At the wrist end of a robot's forearm, a part must join the tube to the wrist joint so that the joint can be taken off on site. From the joint's face (z 0), its register is Ø54 and 5.5 mm deep. Eight M3 hexagon screws with Ø6.5 captive washers stand ready on Ø62, and the tube hides them from behind, so a 5.5 mm spanner must reach them from the side. A Ø2.5 locating point enters the register radially at 3 mm depth, midway between two screws. The tube is Ø75, bored to Ø70.6 for 23 mm, with a Ø4 × 6 radial pin 10 mm from its end, on the side opposite the locating point. A cover ring of Ø72.2 bore, 4.6 mm wide, closes the spanner's gap against splashes. Bending reaches about 50 N·m; wires pass through; 800 a year.

The screws cannot be put in from behind, so the flange drops over them. Eight keyholes, with Ø7 openings for the washers and 3.4 mm slots, let it twist 8 mm round the Ø62 circle until the screws hold it. The rim they clamp is 3 mm thick.

Behind the rim a waist of Ø53 leaves a 3.2 mm gap. A screw head with its washer is 2.5 mm high, so it has room. The washer takes 0.5 mm and leaves 2.7 mm for the spanner, which must therefore be a thin one, 2.5 mm at most. The rim is stressed most: a screw pulls with up to 4 × 50,000 / (8 × 62) = 400 N, 4.5 mm outside the waist, which gives about 60 MPa on a 20 mm strip. Small steps on both sides of the gap seat the cover ring.

A slot in the Ø53.88 pilot takes the locating point, which stops the flange from twisting back. Beyond a Ø75 collar, a Ø70.5 × 22 spigot is bonded into the tube and pinned.

It is turned from hollow 6061-T6 bar, and the keyholes are milled.

CAD program (FreeCAD, mm):

```python
"""Forearm flange. The joint's face lies at z -51, and the tube toward +z."""

import math
import FreeCAD as App
import Part
from FreeCAD import Vector

LEAD = 0.4  # lead-in chamfer
SLIP = 0.06
BOND = 0.1
PILOT_PLAY = 0.12
CLEAR = {2.5: 2.7, 3: 3.4, 4: 4.5, 6: 6.6, 8: 9}
BAND_T, SLIDE_T, BAND_SEAT, BAND_PROUD = 1, 0.6, 0.8, 0.2
PILOT_L = 5
KEYHOLE_TWIST, KEYHOLE_PLAY = 8, 0.5  # along the screw circle, and round the washer
DOG_D = 2.5
DOG_SLOT_L = 4


class SMALL:
    """One size of joint, with the heights that its stack of parts gives."""
    r, out = 37.5, 51
    keyhole_t, spanner_gap, seam_m, seam_n, seam_r = 3, 3.2, 3, 8, 31
    washer_d, pilot_d = 6.5, 54
    step_r = r + BAND_PROUD - BAND_T - SLIDE_T
    keyhole_z = -out + keyhole_t
    end = keyhole_z + spanner_gap
    twist = math.degrees(KEYHOLE_TWIST / seam_r)


FOREARM_D, FOREARM_COLLAR = 75, 4
FOREARM_WALL = 2.5
SPIGOT_L = 22
SPIGOT_WALL = 3.5
SEAT_CUT = 0.3
FOREARM_SEAT_R = FOREARM_D / 2 - FOREARM_WALL + SEAT_CUT
TUBE_PIN_D, TUBE_PIN_L, TUBE_PIN_Z = 4, 6, 10  # the pin keeps the axes of the joints at the tube's two ends parallel
FOREARM_THROAT_R = SMALL.pilot_d / 2 - 4


def sin(angle):
    return math.sin(math.radians(angle))


def cos(angle):
    return math.cos(math.radians(angle))


def polar(r, angle, z):
    return Vector(r * cos(angle), r * sin(angle), z)


def chamfered(corners):
    """The points of an outline whose corners (r, z, size) are chamfered."""
    points = []
    for k, (r, z, *size) in enumerate(corners):
        if not size:
            points.append((r, z))
            continue
        for other in (corners[k - 1], corners[(k + 1) % len(corners)]):
            share = size[0] / math.dist((r, z), other[:2])
            points.append((r + (other[0] - r) * share, z + (other[1] - z) * share))
    return points


def half_section(corners):
    """The face of a turned shape, from its corners (r, z)."""
    points = [Vector(r, 0, z) for r, z in chamfered(corners)]
    return Part.Face(Part.makePolygon(points + points[:1]))


def keyhole_rim(j):
    """Pilot, rim and band seat of a keyhole flange, up to its waist."""
    pilot, seat = (j.pilot_d - PILOT_PLAY) / 2, j.step_r - 0.1
    return [(pilot, -j.out - PILOT_L, LEAD), (pilot, -j.out), (j.r, -j.out, LEAD), (j.r, j.keyhole_z - BAND_SEAT),
            (seat, j.keyhole_z - BAND_SEAT), (seat, j.keyhole_z), (j.pilot_d / 2 - 0.5, j.keyhole_z)]


def keyholes(j):
    z, half = -j.out, CLEAR[j.seam_m] / 2
    inner, outer = j.seam_r - half, j.seam_r + half
    outline = Part.Wire([
        Part.Arc(polar(inner, 0, z), Vector(j.seam_r, -half, z), polar(outer, 0, z)).toShape(),
        Part.Arc(polar(outer, 0, z), polar(outer, j.twist / 2, z), polar(outer, j.twist, z)).toShape(),
        Part.LineSegment(polar(outer, j.twist, z), polar(inner, j.twist, z)).toShape(),
        Part.Arc(polar(inner, j.twist, z), polar(inner, j.twist / 2, z), polar(inner, 0, z)).toShape(),
    ])
    slot = Part.Face(outline).extrude(Vector(0, 0, j.keyhole_t))
    washer = Part.makeCylinder((j.washer_d + KEYHOLE_PLAY) / 2, j.keyhole_t, polar(j.seam_r, j.twist, z))
    keyhole = slot.fuse(washer).removeSplitter()
    return [keyhole.rotated(Vector(0, 0, 0), Vector(0, 0, 1), (k + 0.5) * 360 / j.seam_n) for k in range(j.seam_n)]


def dog_slot(j, bore_r, side, end):
    """The alignment screw's point enters it, sets the joint's zero and keeps the keyholes from turning back."""
    length, width = j.pilot_d / 2 - bore_r + 1, DOG_D + SLIP
    middle = side * (j.pilot_d / 2 + bore_r) / 2
    return Part.makeBox(length, width, DOG_SLOT_L, Vector(middle - length / 2, -width / 2, end))


def pin_hole(r, z):
    return Part.makeCylinder(TUBE_PIN_D / 2, TUBE_PIN_L, Vector(r, 0, z), Vector(-1, 0, 0))


def forearm_flange_section():
    j, spigot, bore = SMALL, FOREARM_SEAT_R - BOND / 2, FOREARM_D / 2 - FOREARM_WALL - SPIGOT_WALL
    collar, throat = j.end + FOREARM_COLLAR, FOREARM_THROAT_R
    return [*keyhole_rim(j), (j.pilot_d / 2 - 0.5, j.end), (j.step_r, j.end), (j.step_r, j.end + BAND_SEAT), (j.r, j.end + BAND_SEAT), (j.r, collar),
            (spigot, collar), (spigot, collar + SPIGOT_L, 1), (bore, collar + SPIGOT_L, LEAD), (bore, collar), (throat, collar, LEAD), (throat, -j.out - PILOT_L, LEAD)]


part = half_section(forearm_flange_section()).revolve(Vector(0, 0, 0), Vector(0, 0, 1), 360)
for keyhole in keyholes(SMALL):
    part = part.cut(keyhole)
part = part.cut(dog_slot(SMALL, FOREARM_THROAT_R, -1, -SMALL.out - PILOT_L))
part = part.cut(pin_hole(FOREARM_SEAT_R, SMALL.end + FOREARM_COLLAR + TUBE_PIN_Z))

result = part.removeSplitter()
Part.show(result)
```
